This is the hard part of a driven wheel for a classroom robot. Distances run outward from the shoulder on the gearbox shaft.

- Shaft: nylon, 5.4 mm round with two flats 3.7 mm apart, 7.6 mm long beyond the shoulder. Small barbs near its end stand 0.05 mm proud of the flats and leave about 5 mm of them bearing. The wheel is pushed on and must stay.
- Tyre: rubber, bead bore 48 mm before stretching by about 3 %, 23.1 mm wide over the beads; its sides close on 26 mm radius.
- Gearbox screw heads reach out to 0.9 mm, between 19 and 26 mm from the axis.
- The wheel may reach 35 mm.
- Loads: 1.4 N of weight and 0.08 N·m.
- Indoor use, in view of pupils.
- 2,000 a year.

At 2,000 a year a moulded ABS rim in one piece pays, and it allows an open, spoked face.

The socket matches the shaft: 3.7 mm between flats, and 5.37 mm on the round for a light press. The flats carry 0.08 N·m at a peak near 6 MPa, and the barbs bite into the ABS. A 0.4 mm chamfer starts the shaft. The hub stands out 1.7 mm beyond the rim's inner face, which keeps the barrel 0.8 mm off the screw heads.

The tyre's seat has 24.8 mm radius between two 1.2 mm flanges of 26 mm radius, so the beads are stretched and trapped.

Five spokes, 2.2 mm thick, follow a shallow dome. A web 1.0 to 1.3 mm thick behind each stiffens it without a heavy section. Beyond the shaft the hub is cored out at 3.5 mm, which leaves 2.2 mm under its cap. The collar round the hub is still thick and may show a sink mark.

CAD program (CadQuery, mm):

```python
"""Rim. z = 0 is its inner face, 1.7 mm out from the shaft's shoulder; z runs outward."""

from math import cos, pi, radians, sin, sqrt, tan
import cadquery as cq

PRESS = 0.03
DRAFT = 0.6
SHAFT_DRAFT = 0.55
SHAFT_D = 5.4
SHAFT_FLATS = 3.7
SHAFT_END = 18.5
SHAFT_SHOULDER = 10.9
RIM_R, RIM_W, SEAT_R, FLANGE_T, HUB_OUT, HUB_D = 26, 25.5, 24.8, 1.2, 1.7, 8.4
LIP_R, LIP_Z, MOUTH_R, LEDGE_Z, WINDOW_R, BARREL_R = 23.6, 24.8, 21.9, 21.6, 20.4, 23
SPOKES, SPOKE_T, SPOKE_TIP_W, SPOKE_ROOT_R, SPOKE_BLEND_R, SPOKE_EDGE_R, SPOKE_DRAFT = 5, 2.2, 5.2, 10, 4, 1, 3
DOME_R, DOME_Z, DIMPLE_R, DIMPLE_D = 72, 25.8, 14.7, 2
WEB_T, WEB_EDGE = 1.3, [(5, 17.2), (15, 13), (23.6, 11.8)]
HUB_COLLAR_R, HUB_COLLAR_Z, BOWL_R, BOWL_Z, BOWL_BEND_R = 5.5, 13.4, 10.8, 16.7, 8
DISH_R, DISH_FLOOR, DISH_BEND_R, HUB_CAP_R, HUB_CAP_Z, STUD_R, STUD_D, STUD_Z = 9.3, 19, 7, 4.6, 22, 6.2, 1.4, 20.5
HUB_CORE_D = 3.5


def polar(r, angle):
    return r * cos(angle), r * sin(angle)


def can_section(radius, flat):
    """A circle with two flats square to x."""
    return cq.Sketch().circle(radius).rect(2 * flat, 3 * radius, mode="i")


def dome(r, under=0):
    """The point of the spokes' domed face at that radius, or of a dome so far under it."""
    return r, DOME_Z - DOME_R + sqrt((DOME_R - under) ** 2 - r ** 2)


def spoke_star():
    """Its tips end inside the barrel's wall."""
    tips, tip_r = [], SEAT_R - 0.3
    for k in range(SPOKES):
        at, spread = 2 * pi * k / SPOKES, SPOKE_TIP_W / 2 / tip_r
        tips += [polar(tip_r, at - spread), polar(tip_r, at + spread), polar(SPOKE_ROOT_R, at + pi / SPOKES)]
    return (
        cq.Sketch()
        .polygon(tips + tips[:1])
        .vertices()
        .filter(lambda v: v.Center().Length < DIMPLE_R)
        .fillet(SPOKE_BLEND_R)
        .reset()
        .vertices()
        .filter(lambda v: v.Center().Length > WINDOW_R)
        .fillet(1.5)
        .reset()
    )


def spoke_web():
    """A deep web behind a spoke; its edge sweeps from the hub's bowl down to the barrel."""
    top, bottom = WEB_T / 2, WEB_T / 2 - RIM_W * tan(radians(SHAFT_DRAFT))
    drafted = (
        cq.Workplane("YZ")
        .polyline([(-bottom, 0), (bottom, 0), (top, RIM_W), (-top, RIM_W)])
        .close()
        .extrude(RIM_R, both=True)
    )
    return (
        cq.Workplane("XZ")
        .moveTo(*WEB_EDGE[0])
        .threePointArc(WEB_EDGE[1], WEB_EDGE[2])
        .polyline([dome(r, SPOKE_T / 2) for r, _ in reversed(WEB_EDGE)], includeCurrent=True)
        .close()
        .extrude(WEB_T, both=True)
        .intersect(drafted)
    )


# domed star with rounded edges, and a dimple in each spoke
dome_centre = cq.Plane(origin=(0, 0, DOME_Z - DOME_R), xDir=(0, 0, -1), normal=(0, -1, 0))
dimples = (
    cq.Workplane("XY", origin=(0, 0, dome(DIMPLE_R)[1] + DIMPLE_D / 2))
    .polarArray(DIMPLE_R, 0, 360, SPOKES)
    .sphere(0.7 * DIMPLE_D)
)
rim = (
    cq.Workplane("XY", origin=(0, 0, DISH_FLOOR))
    .placeSketch(spoke_star())
    .extrude(RIM_W + 1 - DISH_FLOOR, taper=SPOKE_DRAFT)
    .intersect(cq.Workplane(dome_centre).sphere(DOME_R))
    .faces("%SPHERE")
    .edges()
    .fillet(SPOKE_EDGE_R)
    .cut(cq.Workplane(dome_centre).sphere(DOME_R - SPOKE_T))
    .cut(dimples)
)

# barrel with two flanges, a stepped lip, and the ledge that the spokes stand on
ledge, wall = dome(WINDOW_R, SPOKE_T), dome(BARREL_R, SPOKE_T)
outside = [(RIM_R, 0), (RIM_R, FLANGE_T), (SEAT_R, FLANGE_T), (SEAT_R, RIM_W - FLANGE_T), (RIM_R, RIM_W - FLANGE_T), (RIM_R, RIM_W)]
steps = [(LIP_R, RIM_W), (LIP_R - 0.3, LIP_Z), (MOUTH_R + 0.3, LIP_Z), (MOUTH_R, LEDGE_Z), (WINDOW_R + 0.1, LEDGE_Z)]
barrel = (
    cq.Workplane("XZ")
    .polyline([wall, (BARREL_R + 0.4, 0), *outside, *steps, ledge])
    .radiusArc(wall, DOME_R - SPOKE_T)
    .close()
    .revolve(360, (0, 0, 0), (0, 1, 0))
    .edges(">Z")
    .fillet(0.6)
)
rim = rim.union(barrel)

# stepped hub: tube, collar, and the bowl behind the dish
brim, foot = dome(BOWL_R, SPOKE_T - 0.3), (HUB_COLLAR_R + 0.1, BOWL_Z)
neck = (HUB_D / 2 + (HUB_COLLAR_Z + HUB_OUT) * tan(radians(DRAFT)), HUB_COLLAR_Z - 0.6)
hub = (
    cq.Workplane("XZ")
    .polyline([brim, (0, brim[1]), (0, -HUB_OUT), (HUB_D / 2, -HUB_OUT), neck, (HUB_COLLAR_R, HUB_COLLAR_Z), foot])
    .radiusArc(brim, -BOWL_BEND_R)
    .close()
    .revolve(360, (0, 0, 0), (0, 1, 0))
)
rim = rim.union(hub)
web = spoke_web()
for k in range(SPOKES):
    rim = rim.union(web.rotate((0, 0, 0), (0, 0, 1), 360 * k / SPOKES))

# dish round the hub cap, with five studs
floor, edge, flare = (HUB_CAP_R + 0.8, DISH_FLOOR), dome(DISH_R, 0.6), dome(DISH_R + 0.9, -0.1)
dish = (
    cq.Workplane("XZ")
    .moveTo(*floor)
    .radiusArc(edge, -DISH_BEND_R)
    .tangentArcPoint(flare, relative=False)
    .lineTo(flare[0], RIM_W + 1)
    .lineTo(0, RIM_W + 1)
    .lineTo(0, HUB_CAP_Z)
    .lineTo(HUB_CAP_R, HUB_CAP_Z)
    .lineTo(HUB_CAP_R + 0.2, DISH_FLOOR)
    .close()
    .revolve(360, (0, 0, 0), (0, 1, 0))
    .edges(cq.selectors.NearestToPointSelector((0, 0, HUB_CAP_Z)))
    .fillet(1)
)
stud = cq.Solid.makeCone(STUD_D / 2 + 0.2, STUD_D / 2, STUD_Z - DISH_FLOOR + 0.5)
studs = (
    cq.Workplane("XY", origin=(0, 0, DISH_FLOOR - 0.5))
    .polarArray(STUD_R, 0, 360, SPOKES)
    .eachpoint(lambda loc: stud.moved(loc), True)
)
rim = rim.cut(dish).union(studs)

# socket for the 5.4 x 3.7 shaft, with a lead-in, cored out beyond it
socket = (
    cq.Workplane(cq.Plane(origin=(0, 0, -HUB_OUT), xDir=(0, 1, 0), normal=(0, 0, 1)))
    .placeSketch(can_section((SHAFT_D - PRESS) / 2, SHAFT_FLATS / 2))
    .extrude(SHAFT_END - SHAFT_SHOULDER + 0.3)
)
core = cq.Workplane("XY").circle(HUB_CORE_D / 2).extrude(HUB_CAP_Z - SPOKE_T, taper=DRAFT)
rim = (
    rim.cut(socket)
    .faces("<Z")
    .edges()
    .filter(lambda e: e.BoundingBox().xlen < SHAFT_D)
    .chamfer(0.4)
    .cut(core)
)

result = rim
```
